Needed: 3,000 right-handed propellers a year for the ducted thrusters of an underwater drone. They run in both directions, up to 5,500 rpm, in water with sand and weed.

- The duct's bore is 57.5 mm where the blades turn.
- The propeller sits on a flat hub face 15 mm across. From that face, a grille begins 21.5 mm ahead and fixed parts lie 1.5 mm behind.
- A shaft head, 4.8 mm across, stands 2.5 mm out of the face.
- The hub has two M2 threads, 5 mm deep and 9.6 mm apart, for 6 mm screws with heads 3.8 mm across.
- Peak torque is 0.15 N m, with about 21 N of thrust either way.
- It must come off with a hex key from the front.

Thrust is wanted both ways, so the blades are the same at both edges: along the axis about 2 mm thick in the middle, thinning to about 0.9 mm at either side. There are three on a 45 mm pitch, 55 mm across, which leaves about 1.3 mm to the duct.

I mould it in PA6 with 30 per cent glass. Each blade covers 82 of its 120 degrees, so no blade hides another and the mould opens straight, without slides. The hub's outside narrows toward the front, for the front half of the mould. Carried on beneath the blades, where only the rear half reaches, that slope would leave an undercut of up to 0.12 mm. So the wall there is set back by 0.3 mm at the hub face and narrows toward it instead, by half a degree.

A blade carries 7 N at about 10 mm from its root. With some 17.7 mm of width and a mean 1.3 mm of thickness there, that is about 14 MPa, low for this material even when wet.

The hub is a cup, 20 mm across and 14.5 high, with a 2 mm floor. The screws stand inside it, within reach of a key from the front, and 4 mm of each goes into its thread. A 5 mm hole centres the floor on the shaft's head.

The model, in CadQuery:

```python
"""Right propeller. The hub face that it sits on lies at z = -9.5, and z points forward, to the grille."""

import math

import cadquery as cq

SIDES = (1, -1)  # the steeper and the flatter of the two slabs whose overlap is a blade
PROP_R, PROP_PITCH, PROP_HUB_R, PROP_SEAT, PROP_FLOOR, BLADES = 27.5, 45, 10, -9.5, 2, 3
PROP_SCREW_R = {1: 4.8, -1: 5.5}  # by hand, so that a propeller fits only its own hub
SHAFT_HEAD_D = 4.8


def ring(points):
    """A half section in the XZ plane, turned about the z axis."""
    return cq.Workplane("XZ").polyline(points).close().revolve(360, (0, 0, 0), (0, 1, 0))


BLADE_SWEEP, BLADE_THICK = 108, 19  # degrees of the helix
BLADE_MIDDLE, BLADE_TAPER = -2.25, 0.14  # both edges thin alike, as it runs both ways


def helicoid(hand, thick, inner, outer, steep=1):
    """The slab of the propeller's helix, thick degrees wide; steep scales its pitch."""
    rise = BLADE_SWEEP * steep * PROP_PITCH / 360
    foot = BLADE_MIDDLE - rise / 2
    c, s = math.cos(math.radians(thick / 2)), math.sin(math.radians(thick / 2))
    return (
        cq.Workplane("XY", origin=(0, 0, foot))
        .transformed(rotate=(0, 0, -hand * BLADE_SWEEP / 2))
        .moveTo(inner * c, -inner * s)
        .lineTo(outer * c, -outer * s)
        .threePointArc((outer, 0), (outer * c, outer * s))
        .lineTo(inner * c, inner * s)
        .threePointArc((inner, 0), (inner * c, -inner * s))
        .close()
        .twistExtrude(rise, hand * BLADE_SWEEP)
    )


hand = 1

top = PROP_SEAT + 14.5
tip_x, tip_y = (PROP_R * v / math.hypot(32, 28) for v in (32, 28))
blade = (
    cq.Workplane("XY", origin=(0, 0, PROP_SEAT))
    .moveTo(0, 0)
    .lineTo(tip_x, -tip_y)
    .threePointArc((PROP_R, 0), (tip_x, tip_y))
    .close()
    .extrude(16)
    .edges("|Z")
    .edges(">X")
    .fillet(5)
)
for s in SIDES:
    blade = blade.intersect(helicoid(hand, BLADE_THICK, PROP_HUB_R - 1.5 + s / 2, PROP_R + 2 + s, steep=1 + s * BLADE_TAPER))

# beneath a blade the hub narrows toward its face, for the rear half of the mould; the sides lean, so that the halves close on a slope
relief = ring([(PROP_HUB_R - 0.31, PROP_SEAT - 1), (PROP_HUB_R + 1, PROP_SEAT - 1), (PROP_HUB_R + 1, top), (PROP_HUB_R - 0.17, top)]).intersect(
    cq.Workplane("YZ")  # its upper edge runs inside the blade
    .polyline([(-7.2, PROP_SEAT - 1), (8, PROP_SEAT - 1), (6.7, BLADE_MIDDLE + 5.1), (-6.7, BLADE_MIDDLE - 5.1)])
    .close()
    .extrude(PROP_HUB_R + 2)
)

propeller = ring([
    (SHAFT_HEAD_D / 2 + 0.1, PROP_SEAT),
    (PROP_HUB_R, PROP_SEAT),
    (PROP_HUB_R - 0.15, top),
    (8.2, top),
    (8, PROP_SEAT + PROP_FLOOR),
    (SHAFT_HEAD_D / 2 + 0.1, PROP_SEAT + PROP_FLOOR),
])
angles = [60 + 360 / BLADES * k for k in range(BLADES)]
for angle in angles:
    propeller = propeller.cut(relief.rotate((0, 0, 0), (0, 0, 1), angle))
for angle in angles:
    propeller = propeller.union(blade.rotate((0, 0, 0), (0, 0, 1), angle))
screws = cq.Workplane("XY").polarArray(PROP_SCREW_R[hand], 0, 360, 2).circle(1.1).extrude(15, both=True)

result = propeller.cut(screws)
```
